A robot's camera, scanner and two headlights look out through one clear pane behind its front panel. Stones and mud hit it, and it sees -10 to 40 °C.

Positions are x from the centreline, seen from the front, and z above ground. The panel's openings are two of 24 mm at x -86, z 168 and 138; one of 28 mm at -41.5, 167; and a slot 117 x 25 mm at 41.5, 166. Foam seals the pane's front, and a metal frame backs it.

Six screws pass through in aluminium spacers, 6 mm across and 5 mm long, which also bridge 2 mm of squeezed foam. They stand at x ±104, z 186.5 and 123, and at x 0, z 186.5 and 136.5. The room is 280 mm wide, from z 105 to 192. We build 100 robots a year.

Polycarbonate, because it takes a stone without shattering. The spacers leave 3 mm for the pane once the foam has its 2 mm. At this volume it is routed from flat sheet.

The pane measures 228 x 75 mm with 3 mm corners, which covers every opening and all six screws. It must not be clamped. Polycarbonate grows about three times as much as aluminium: over the 208 mm between the outer screws, 50 degrees makes a difference of about 0.5 mm. So the holes are 7 mm round 6 mm spacers, and the pane floats between foam and frame while the spacers take the screws' force.

The upper row lies 4 mm below the top edge. A closed 7 mm hole there would leave a 0.5 mm bridge that cracks, so those three holes are slots open to the top.

The model, in FreeCAD:

```python
"""Window. Floats between gasket and frame; the screws pass it in spacers.

Drawn flat, as seen from the front: the brief's height z runs along the model's y, and the model's z points forward from the pane's front face at 0.
"""

import FreeCAD as App
import Part
from FreeCAD import Vector

LIMITER_D = 6  # spacers in the gaskets, which the screws clamp through
WINDOW_SCREW_X = 104
WINDOW_SCREW_ZS = (186.5, 123)
CARRIER_SCREWS = [(-WINDOW_SCREW_X, z) for z in WINDOW_SCREW_ZS]
FRAME_SCREWS = [(WINDOW_SCREW_X, z) for z in WINDOW_SCREW_ZS] + [(0, WINDOW_SCREW_ZS[0]), (0, 136.5)]
WINDOW_SIZE = (228, 75)
WINDOW_Z = 153
PANE_T = 3
PANE_HOLE = LIMITER_D + 1  # lets the pane grow with the heat


def window_blank():
    width, height = WINDOW_SIZE
    corner = Vector(-width / 2, WINDOW_Z - height / 2, -PANE_T)
    blank = Part.makeBox(width, height, PANE_T, corner)
    upright = [e for e in blank.Edges if abs(e.Length - PANE_T) < 1e-6]
    return blank.makeFillet(3, upright)


def spacer_ways(diameter):
    """Room for the window's spacers; the top row opens to the edge."""
    r = diameter / 2
    ways = []
    for x, z in CARRIER_SCREWS + FRAME_SCREWS:
        if z == WINDOW_SCREW_ZS[0]:
            left = Vector(x - r, z, -PANE_T)
            right = Vector(x + r, z, -PANE_T)
            up = Vector(0, diameter, 0)
            arc = Part.Arc(left, Vector(x, z - r, -PANE_T), right).toShape()
            sides = Part.makePolygon([right, right + up, left + up, left])
            profile = Part.Face(Part.Wire([arc] + sides.Edges))
            ways.append(profile.extrude(Vector(0, 0, PANE_T)))
        else:
            ways.append(Part.makeCylinder(r, PANE_T, Vector(x, z, -PANE_T)))
    return ways


pane = window_blank()
for way in spacer_ways(PANE_HOLE):
    pane = pane.cut(way)

result = pane
Part.show(result)
```
